- Triggers the home switch of a vertical axis at the top of its travel.
- It is mounted on the front face of a moving carriage plate, 10 thick. Two M4 × 20 screws come through the plate from the rear.
- Datum: that front face, at the height of the switch's middle with the carriage at the top. The screws are 3 below and 13 above it, on the switch's centreline.
- Inductive switch: 8 wide, 40 high, sensing metal at up to 2 mm. Its face is 19 from the datum face.
- Rail blocks stand on both sides, with 10 mm between them.
- The carriage passes at 300 mm/s and must never touch the switch.
- Needed: 150 a year. Dry, inside a covered column.

The target must pass well inside the switch's 2 mm range without touching it. I set a 1 mm gap, so the dog stands 18 off the carriage.

The rail blocks leave 10 mm, which settles the thickness: 8 mm plate, with 1 mm free on each side. It also covers the full width of the switch. The profile, 18 × 30, is laser-cut from 304, and no bend is needed.

The screws enter the cut edge. An M4 thread in 8 mm leaves 2 mm of wall on each side. The screws reach 10 past the carriage, so the threads are 11.5 deep and blind, which keeps the sensing edge whole. They are 16 apart, so the dog cannot turn into a rail block. They are tapped in a jig.

The model, in CadQuery:

```python
"""Home dog. x runs right, y back and z up.

The origin lies on the carriage's front face, 99 to the right of the switch's centreline and 8.04 above the brief's datum.
"""

import math
import cadquery as cq

PITCH = {3: 0.5, 4: 0.7, 5: 0.8, 6: 1, 8: 1.25, 10: 1.5, 12: 1.75}

ARM_D = 33.7
SPINE_Y = (-279, -239)
CARRIAGE_Y = (-212, -202)
LIFT_SENSOR = (-515, 1180)
DOG_Z, DOG_GAP = 1185, 1
HEAD_Y, HEAD_Z, HEAD_TILT = -374, 1260, math.radians(12)
HEAD_UNDER = -48


def head(y, z):
    """Where a point of the head's frame lies in the machine's y and z."""
    c, s = math.cos(HEAD_TILT), math.sin(HEAD_TILT)
    return (HEAD_Y + y * c - z * s, HEAD_Z + y * s + z * c)


ARM_SEAT = -41
ARM_X = -416
ARM_Y, ARM_Z = head(ARM_SEAT, HEAD_UNDER - ARM_D / 2)
CARRIAGE_AT = (ARM_X, CARRIAGE_Y[0], ARM_Z)


def tapped(body, m, depth):
    """Blind threads, drilled three pitches deeper."""
    return (
        body.faces(">Y")
        .workplane(centerOption="CenterOfBoundBox")
        .rarray(1, 16, 1, 2)
        .hole(m, depth)
        .rarray(1, 16, 1, 2)
        .hole(round(m - PITCH[m] + 0.01, 1), depth + 3 * PITCH[m])
    )


def make_home_dog():  # passes 1 over the lift's home switch
    front = SPINE_Y[1] + 8 + DOG_GAP
    body = (
        cq.Workplane("XY", origin=(LIFT_SENSOR[0], front, DOG_Z))
        .box(8, CARRIAGE_Y[0] - front, 30, centered=(True, False, True))
        .edges("|X")
        .fillet(1)
        .translate(-cq.Vector(*CARRIAGE_AT))
    )
    return tapped(body, 4, 11.5)


result = make_home_dog()
```
